In the arm lock of a folding drone, this pin joins a hand lever to the stud that it pushes. It turns in 10 mm bores in the lever's two cheeks, each 3.8 mm thick and 30 mm apart over their outsides. The stud is hexagonal, 8 mm across flats, and butts against the pin's middle, square to it, with its end 4 mm from the pin's axis. An M4 screw from the far side draws the two together. The stud pushes with 1.5 kN, and the joint swings by 128 degrees whenever the arm folds. Mud and fertiliser get in. 1,600 a year.

The pin is a short beam, loaded in the middle and held at both ends. Each cheek takes 750 N about 13 mm from the centre. Allowing for the stud's width, the middle sees some 8.3 N·m. A 4.5 mm screw hole weakens it exactly there, and the stress comes to about 250 MPa. Aluminium 6061 would have next to no margin, so I use tempered 42CrMo4. It is zinc-plated, as bare steel would rust in mud and fertiliser and bind in the bores.

The pin is turned to finish at 9.95 mm over the zinc, which leaves 0.05 mm of play in the bores, and is 30 mm long, flush with the lever. Two flats, 8 mm apart and 11 mm long, are milled at the middle. One seats the stud, whose corners measure 9.2 mm; the other seats the screw's head. Tightened on flats, pin and stud turn as one piece. The ends have 0.5 mm chamfers for entry.

CAD program (CadQuery, mm):

```python
"""Long pin."""

import cadquery as cq

LEVER_H = 30
PIN_D, PIN_PLAY, PIN_FLATS, PIN_FLAT_L = 10, 0.05, 8, 11
LEAD_IN = 0.5  # chamfer on the pin's ends
CLEAR = {3: 3.4, 4: 4.5, 5: 5.5, 6: 6.6, 8: 9}

flats = (
    cq.Workplane("XY")
    .rarray(PIN_FLATS + 2, 1, 2, 1)
    .box(2, PIN_D, PIN_FLAT_L)
)
cross_hole = cq.Workplane("YZ").circle(CLEAR[4] / 2).extrude(PIN_D, both=True)

pin = (
    cq.Workplane("XY")
    .cylinder(LEVER_H, (PIN_D - PIN_PLAY) / 2)
    .edges("%CIRCLE")
    .chamfer(LEAD_IN)
    .cut(flats)
    .cut(cross_hole)
)

result = pin
```
